A low vehicle has a lifting turntable in its middle, and the space round it needs a top cover. Sizes are from the lift's axis at floor level, front at -y.

- Six posts with M4 threads, tops at z = 211.7: (±158, -377), (±260, -232), (±190, 145).
- Parts that sink through as the lift lowers: a gear 424 mm across on the axis; a pinion 52 mm across at (-98, -212); a sensor with its plug, 15 mm across, at (-162, -184); its 16 mm square post at (-166, -154).
- Body covers below: top at z = 177. They slide out to front and rear while this cover stays on.
- Drive wheels: 180 mm in diameter, axle at y = 0, z = 90, from x = 263 to 317 on both sides; they rise by 10 mm.
- Battery behind y = 268, lifted out upward; a socket on its front face stands out to y = 265, at x = 87 to 113.
- 200 a year.

This is a wide, shallow tray turned upside down, so I vacuum form it in 3 mm ABS and rout the openings. The sides lean by 3 degrees to leave the tool, then slope in more steeply above z = 199.

It stands on its own six posts, held by countersunk M4 screws. The rim ends at z = 179, and the body covers pass 2 mm below it.

The opening is a 217 mm radius round the gear, 5 mm clear, with a lobe at one side for pinion and sensor. A single larger circle would have to reach past the pinion's teeth at 260 mm, and would uncover much more of the inside.

A raised wheel reaches z = 190, above the rim. The sides are therefore notched up to z = 194 for 52 mm before and behind the axle. At the rear the deck ends at y = 262, 6 mm short of the battery and 3 mm short of its socket, so that the battery can come out with the deck in place.

CAD program (build123d, mm):

```python
"""Deck."""

import math
from build123d import *

T13 = 12.7
CLEAR = {3: 3.4, 4: 4.5, 5: 5.5, 6: 6.6, 8: 9}
SUNK_HEAD = 2.24  # times the thread's diameter
SHELL_TOP = 177
WALL = 3
RIB_H = 25
DECK_R, DECK_HALF, DECK_CORNER, DECK_KNEE, DECK_BEVEL, DECK_DRAFT, DECK_EDGE = 446, 290, 28, 199, 18, 3, 6
DECK_TOP, DECK_FOOT = SHELL_TOP + RIB_H + T13, SHELL_TOP + 2
DECK_REAR, DECK_REAR_CORNER = 262, 60  # it ends short of the battery
DECK_HOLE_R, DECK_LOBE_R, DECK_NOTCH_W, DECK_NOTCH_TOP = 217, 34, 104, 194
DECK_POSTS = [(side * x, y) for x, y in ((158, -377), (260, -232), (190, 145)) for side in (1, -1)]
MODULE = 2
RING_TEETH = 210
PINION_TEETH = 24
PINION_ANGLE = 143 * 360 / RING_TEETH
PINION_R = MODULE * (RING_TEETH + PINION_TEETH) / 2
PINION_X, PINION_Y = PINION_R * math.cos(math.radians(PINION_ANGLE)), PINION_R * math.sin(math.radians(PINION_ANGLE))
HOME_X = -162
HOME_Y = -184
DOWN = (Align.CENTER, Align.CENTER, Align.MAX)


def holes(places, diameter):
    """Upright holes right through the piece that is being built."""
    with Locations(*places):
        Cylinder(diameter / 2, 1000, mode=Mode.SUBTRACT)


def sunk_holes(places, size, z, way=1):
    """Holes for ISO 10642 screws whose heads lie in the face at z; way is -1 for an underside."""
    holes(places, CLEAR[size])
    with Locations(*[Location((x, y, z), (0 if way > 0 else 180, 0, 0)) for x, y in places]):
        Cone(size / 2, SUNK_HEAD * size / 2, (SUNK_HEAD - 1) * size / 2, align=DOWN, mode=Mode.SUBTRACT)


def plan(radius, half, corner):
    """A circle with two flats and rounded corners."""
    with BuildSketch() as outline:
        Circle(radius)
        Rectangle(2 * half, 3 * radius, mode=Mode.INTERSECT)
        fillet([v for v in outline.vertices() if abs(v.X) > half - 0.01], corner)
    return outline.sketch


def deck_plan(inset):
    with BuildSketch() as outline:
        add(plan(DECK_R - inset, DECK_HALF - inset, DECK_CORNER - inset))
        Rectangle(3 * DECK_R, DECK_R + 1, align=(Align.CENTER, Align.MIN), mode=Mode.SUBTRACT)
        Circle(DECK_HALF - inset)
        with Locations((0, DECK_REAR - inset)):
            Rectangle(3 * DECK_R, DECK_R, align=(Align.CENTER, Align.MIN), mode=Mode.SUBTRACT)
        fillet(outline.vertices().group_by(Axis.Y)[-1], DECK_REAR_CORNER - inset)
    return outline.sketch


def deck_body(inset, bottom):
    """The deck as one solid; with an inset it is the room inside, and the forming tool."""
    lean, rise = math.tan(math.radians(DECK_DRAFT)), DECK_TOP - DECK_KNEE
    knee = DECK_KNEE - 0.47 * inset
    with BuildPart() as deck:
        extrude(Pos(0, 0, bottom) * deck_plan(inset + (bottom - SHELL_TOP) * lean), knee - bottom, taper=DECK_DRAFT)
        extrude(Pos(0, 0, knee) * deck_plan(inset + (knee - SHELL_TOP) * lean), DECK_TOP - inset - knee, taper=math.degrees(math.atan2(DECK_BEVEL, rise)))
        fillet([edge for edge in deck.edges() if edge.bounding_box().size.Z < 0.01 and edge.center().Z > knee - 1], DECK_EDGE - inset)
    return deck.part


def deck_opening():
    """Room for the ring gear, the pinion and the home sensor to sink through."""
    with BuildSketch() as opening:
        Circle(DECK_HOLE_R)
        Polygon((PINION_X + DECK_LOBE_R, -150), (-150, -100), (HOME_X - 16, -100), (HOME_X - 16, HOME_Y - 20), (PINION_X - 20, PINION_Y - DECK_LOBE_R), (PINION_X + DECK_LOBE_R, PINION_Y - DECK_LOBE_R), align=None)
        fillet([v for v in opening.vertices() if v.Y < 0 and v.X < 0], 10)
    return opening.sketch


with BuildPart() as deck:
    add(deck_body(0, DECK_FOOT))
    add(deck_body(WALL, SHELL_TOP - 1), mode=Mode.SUBTRACT)
    extrude(deck_opening(), 2 * DECK_TOP, mode=Mode.SUBTRACT)
    with Locations((0, 0, DECK_NOTCH_TOP)):  # over the wheels
        Box(3 * DECK_HALF, DECK_NOTCH_W, 50, align=DOWN, mode=Mode.SUBTRACT)
    sunk_holes(DECK_POSTS, 4, DECK_TOP)

result = deck.part
```
